The engine of a trench roller needs a cover that one person can lift for daily checks. It stays outdoors for years and is the machine's most visible surface.

Coordinates in mm: steering axis y = 0, nose toward -y, z from the ground.
- The lower body's edge runs through (y, z) = (-900, 770), (-765, 787), (-720, 751), (-258, 801), (-240, 1150), (-140, 1205), and ends at z = 1,205 at y = -120. The body is 600 wide.
- Hinge axis: y = -930, z = 798, across the machine. Its bracket is bonded inside the nose. Opening angle: 75 degrees.
- An 80 N gas strut's plate is bonded inside one flank, near y = -654, z = 890.
- Two rubber buffers on the body's top edge, at x = 175 and -175, y = -120, carry the shut hood 4 over that edge. A latch in the body at x = -125, z = 1,187 holds it by a keeper bonded inside the hood's rear end, up to z = 1,255.
- The highest part below is a filler cap at x = 122, y = -515, z = 1,215. The engine moves 10 on its mounts.

We build 400 a year.

One large, open, thin shape at 400 a year suits vacuum forming: one tool, and a router to trim the edge. ASA keeps its colour in sunlight and needs no paint.

The hood is formed over its tool, and everything must lift off it upward. The flanks therefore lean in from 283 mm at the foot to 262 mm at z = 1,100, about 3 degrees, and the rear end leans by 1 degree. Ribs and side panels have sloping edges. Shoulders of 30 mm radius lessen the sheet's thinning at the corners.

The wall is 5 mm on average. In a frame of 1.2 by 0.95 m the sheet stretches from 1.14 to about 2.3 m² over the tool, so it must start about 10 mm thick. A flat roof that wide would flap, so two ribs run along it, up to 22 mm over the roof, from a field raised by 8 mm, and a panel on each flank stands 7 mm proud. They stiffen the hood without added parts.

The roof's inside passes about 20 mm over the filler cap, twice what the engine moves. The lower edge follows the body's at a 4 mm gap, so the two don't rub, and its corners have 9 mm radius for the router.

CAD program (build123d, mm):

```python
"""Front hood. The program can also draw the rear hood; the values and functions for lamp, recess, lid, locks, outlet, reflectors and stands are not used here."""

import functools
from build123d import *

SHELL_X = 300
BULKHEAD_Y, BULKHEAD_TOP = -120, 1205
PILLAR_Y, PILLAR_KNEE = -258, (-240, 1150)
FRONT = dict(end=-961, facet=137, sweep=58, crown=30, rib=-715, panel=-700, belt=[(-900, 770), (-765, 787), (-720, 751), (PILLAR_Y, 801)])
REAR = dict(end=-895, facet=152, sweep=76, crown=40, rib=-550, panel=-640, belt=[(-815, 818), (PILLAR_Y, 812)])
HOOD_WALL, HOOD_GAP = 5, 4
HOOD_SIDE = [(283, 740), (262, 1100), (243, 1300)]
HOOD_SHOULDER, HOOD_EDGE = 30, 13
HOOD_END = [(-118, 740), (-127, 1277)]
FRONT["profile"] = [(-957, 740), (-941, 930, 600), (-842, 1180, 150), (-520, 1244, 1200)]
REAR["profile"] = [(-893, 740), (-872, 925, 200), (-735, 1236, 60), (-420, 1274, 1500)]
HALVES = {"front": FRONT, "rear": REAR}
RIB_TOP, RIB_HIGH = (72, 112), 22
FIELD_HIGH, FIELD_RAMP = 8, 35  # the front hood's ribs start from a raised field
PANEL_HIGH, PANEL_EDGE = 7, 25
PANEL_RAKE, PANEL_TOP = 35, [(-700, 1072), (-200, 1150)]
LAMP_Y, PLINTH_TOP, PLINTH_D, PLINTH_EDGE = -290, 1305, 104, 20
RECESS_Z, RECESS_X, RECESS_Y, RECESS_EDGE = 955, 80, -828, 13  # its flanks slope
TRIM_RADIUS = 9  # the router rounds the corners of the trimmed edges
FRONT["reflector"] = [(16, 530), (130, 503), (130, 591), (16, 559)]  # along the facet from its crease, and height
REAR["reflector"] = [(29, 804), (29, 767), (84, 714), (126, 714), (126, 804)]
LID_X, LID_Y, LID_Z, LID_CHAMFER, LID_GAP = 188, -640, 1005, (26, 40), 3
LOCK_X, OUTLET_X, LOCK_Z, OUTLET_HOLE = -47, 55, 981, 24.5
LATCH_HOLE = 16.5
FRONT["stand"], REAR["stand"] = (-938, -922, -906), (-834, -821, -803)  # the base's outer edge, its screws and its inner edge


def outline(points, inset=0.0):
    """A sketch through (x, y) or (x, y, corner radius) points, made smaller all round by inset."""
    with BuildSketch(mode=Mode.PRIVATE) as sketch:
        turn = sum(a[0] * b[1] - a[1] * b[0] for a, b in zip(points, [*points[1:], points[0]]))
        Polygon(*[p[:2] for p in (points if turn > 0 else points[::-1])], align=None)
        for x, y, radius in (p for p in points if len(p) == 3):
            fillet(sketch.vertices().sort_by_distance((x, y, 0))[0], radius)
        if inset:
            offset(amount=-inset, kind=Kind.INTERSECTION)
    return sketch.sketch


def both_sides(points):
    """The right half of a symmetric outline, completed."""
    return [*points, *[(-p[0], *p[1:]) for p in reversed(points) if p[0]]]


def along(a, b, x):
    """The height at x of the line through a and b."""
    return a[1] + (b[1] - a[1]) * (x - a[0]) / (b[0] - a[0])


def prism(plane, points, start, end, inset=0.0):
    """An outline on a plane, from start to end along the plane's normal."""
    with BuildPart(mode=Mode.PRIVATE) as part:
        extrude(plane.offset(start) * outline(points, inset), amount=end - start, dir=plane.z_dir)
    return part.part


def ruled(*sections):
    """A solid with straight flanks through outlines given as points in space."""
    return Solid.make_loft([Wire.make_polygon(points) for points in sections], ruled=True)


SIDE, END = Plane.YZ, Plane((0, 0, 0), (1, 0, 0), (0, -1, 0))  # seen from +x: (y, z); seen from the outer end: (x, z)


def revolved(profile):
    """A solid of revolution about z from (diameter, z) points."""
    with BuildPart(mode=Mode.PRIVATE) as part:
        revolve(END * outline([(p[0] / 2, *p[1:]) for p in profile]), Axis.Z)
    return part.part


def belt_line(half, lift=0):
    """The seam between shell and hood, from the outer end over the pillar."""
    points = [(-1000, half["belt"][0][1]), *half["belt"], PILLAR_KNEE, (BULKHEAD_Y - 20, BULKHEAD_TOP), (-100, BULKHEAD_TOP)]
    foot = len(points) - 4
    points = [(y - lift * (k in (foot, foot + 1)), z + lift) for k, (y, z) in enumerate(points)]
    return [points[0], *[(*p, TRIM_RADIUS) for p in points[1:-1]], points[-1]]


def roof_z(half, y):
    """The height of a hood's middle strip, away from its bends."""
    corners = [*half["profile"][2:], HOOD_END[1]]
    return along(*(corners[:2] if y < corners[1][0] else corners[1:]), y)


def hood_side_x(z):
    return along(HOOD_SIDE[0][::-1], HOOD_SIDE[1][::-1], z)


def hood_end_y(z):
    return along(HOOD_END[0][::-1], HOOD_END[1][::-1], z)


@functools.cache
def hood_body(which, grown=0, recess=True):
    """The tool that a hood is formed over; grown by the wall, it is the hood's outside."""
    half = HALVES[which]
    inset, foot = HOOD_WALL - grown, HOOD_SIDE[0][1]
    facet = half["facet"] - inset / 5
    beyond = HOOD_END[1][0] + 60
    profile = [(along(half["profile"][0][::-1], half["profile"][1][1::-1], 700), 700), *half["profile"][1:], (beyond, roof_z(half, beyond)), (beyond, 700)]
    run = SHELL_X - half["facet"]
    side = both_sides([(hood_side_x(720), 720 - inset), (*HOOD_SIDE[1], 900), (HOOD_SIDE[2][0], HOOD_SIDE[2][1] + inset)])
    within = prism(SIDE, [(-1100, foot), (hood_end_y(foot) - inset, foot), (hood_end_y(1400) - inset, 1400), (-1100, 1400)], -400, 400)
    with BuildPart(mode=Mode.PRIVATE) as dome:
        strip = outline(profile, inset)
        extrude(SIDE.offset(-facet) * strip, amount=2 * facet, dir=(1, 0, 0))
        for way in (1, -1):
            flank = Vector(way * run, half["sweep"], -half["crown"])
            extrude(SIDE.offset(way * facet) * strip, amount=flank.length, dir=flank.normalized())
        add(prism(END, side, 0, 1100, inset), mode=Mode.INTERSECT)
        shoulders = [e for e in dome.edges() if min(abs((e @ t).X) for t in (0, 1)) > 230 and e.center().Z > 730 and e.center().Y < (-100 if e.center().Z > 1200 else -200)]
        fillet([e for e in shoulders if e.geom_type != GeomType.LINE or abs((e % 0).Z) > 1e-4], HOOD_SHOULDER - inset)

    def ended(part):
        solid = part.intersect(within).solids()[0]
        rim = [e for e in solid.edges() if all(abs((e @ t).Y - hood_end_y((e @ t).Z) + inset) < 0.01 for t in (0, 0.5, 1))]
        return solid.fillet(HOOD_EDGE - inset, sorted(rim, key=lambda e: -e.center().Z)[:-1])

    def ridge(left, right, heights):
        """It runs along the roof, through these (y, height over the roof)."""
        crest = [(y, roof_z(half, y) + high) for y, high in heights]
        section = outline([(left - 60, -40), (left, 0, 25), (right, 0, 25), (right + 60, -40)], inset)
        lengths = [Solid.extrude(Pos(0, *a) * (END * section.face()), (0, b[0] - a[0], b[1] - a[1])) for a, b in zip(crest, crest[1:])]
        return [*lengths[:-1], ended(lengths[-1])]

    start, knee = half["rib"], half["profile"][3][0]
    ramp = [(start - 10, -2), (start + FIELD_RAMP, FIELD_HIGH)] if half is FRONT else [(start, -8), (start + 90, RIB_HIGH / 2)]
    with BuildPart(mode=Mode.PRIVATE) as body:
        add(ended(dome.solid()))
        if half is FRONT:
            add(ridge(-sum(RIB_TOP) / 2, sum(RIB_TOP) / 2, [*ramp, (knee, FIELD_HIGH), (-100, FIELD_HIGH)]))
        for way in (1, -1):
            # a rib on the roof
            add(ridge(*sorted(way * x for x in RIB_TOP), [*ramp, (knee, RIB_HIGH - 5), (-100, RIB_HIGH)]))
            # the raised panel on the side
            panel = lambda out, grow: [(way * (hood_side_x(z) + out - inset), y, z) for y, z in (
                (half["panel"] - PANEL_RAKE - grow, foot), (half["panel"] - grow, along(*PANEL_TOP, half["panel"]) + grow), (PANEL_TOP[1][0], PANEL_TOP[1][1] + grow), (PANEL_TOP[1][0], foot))]
            add(ruled(panel(-2 * PANEL_HIGH, 2 * PANEL_EDGE), panel(PANEL_HIGH, -PANEL_EDGE)))
        if half is REAR and recess:
            # the lamp's plinth, and the finger recess under the lid
            rim = PLINTH_D - 0.6 * inset
            with Locations((0, LAMP_Y, PLINTH_TOP - inset)):
                add(revolved([(0, 0), (rim, 0, PLINTH_EDGE - inset), (rim + 150, -50), (0, -50)]))
            scoop = finger_recess(inset)
            add(scoop, mode=Mode.SUBTRACT)
            rims = body.faces().filter_by(lambda f: f.center().Y < -750 and f.center().Z > 800 and abs(f.bounding_box().size.X - 2 * facet) < 1).edges()
            fillet([e for e in rims if all(scoop.distance_to(e @ t) < 0.01 for t in (0, 0.5, 1))], RECESS_EDGE - inset)
    return body.part


def recess_y(z):
    return RECESS_Y + (z - RECESS_Z) / 20


def finger_recess(grown):
    """The scoop under the lid; it opens upward, so that the hood leaves its tool."""
    with BuildPart(mode=Mode.PRIVATE) as recess:
        add(prism(SIDE, [(RECESS_Y - 80, RECESS_Z - 30), (RECESS_Y, RECESS_Z, 12), (recess_y(1100), 1100), (RECESS_Y - 80, 1100)], -250, 250, -grown))
        plan = lambda z, x: Plane.XY.offset(z) * outline(both_sides([(x + 54, RECESS_Y - 90), (x - 12, RECESS_Y + 20)]), -grown)
        loft([plan(z, RECESS_X + (z - RECESS_Z) / 4) for z in (800, 1200)], ruled=True, mode=Mode.INTERSECT)
        fillet([e for e in recess.edges() if abs(e.center().X) > 50 and e.center().Y > RECESS_Y - 70 and e.center().Z < 1090], 10 + grown)
    return recess.part


def lid_edge(gap=0):
    """The lid's outline seen from behind, from its top on one side to the other."""
    x, z = LID_X + gap, LID_Z - gap
    return both_sides([(x, 1300), (x, z + LID_CHAMFER[1], TRIM_RADIUS + gap), (x - LID_CHAMFER[0], z, TRIM_RADIUS + gap)])


def lid_plan(gap):
    """The lid's opening seen from above."""
    return both_sides([(LID_X + gap, -900), (LID_X + gap, LID_Y + gap, TRIM_RADIUS)])


def recess_frame(x):
    """On the recess's back wall; z points outward."""
    return Plane((x, recess_y(LOCK_Z), LOCK_Z), (1, 0, 0), (0, -20, 1))


which = "front"

half = HALVES[which]
with BuildPart() as hood:
    add(hood_body(which, HOOD_WALL))
    add(hood_body(which), mode=Mode.SUBTRACT)
    add(prism(SIDE, [*belt_line(half, HOOD_GAP), (-100, 1400), (-1000, 1400)], -400, 400), mode=Mode.INTERSECT)
    if half is REAR:
        with BuildPart(mode=Mode.SUBTRACT):
            add(prism(END, lid_edge(LID_GAP), 500, 900))
            add(prism(Plane.XY, lid_plan(LID_GAP), 900, 1400), mode=Mode.INTERSECT)
        with Locations((0, LAMP_Y, PLINTH_TOP), recess_frame(LOCK_X).location):
            Cylinder(LATCH_HOLE / 2, 20, mode=Mode.SUBTRACT)
        with Locations(recess_frame(OUTLET_X)):
            Cylinder(OUTLET_HOLE / 2, 20, mode=Mode.SUBTRACT)

result = hood.part
```
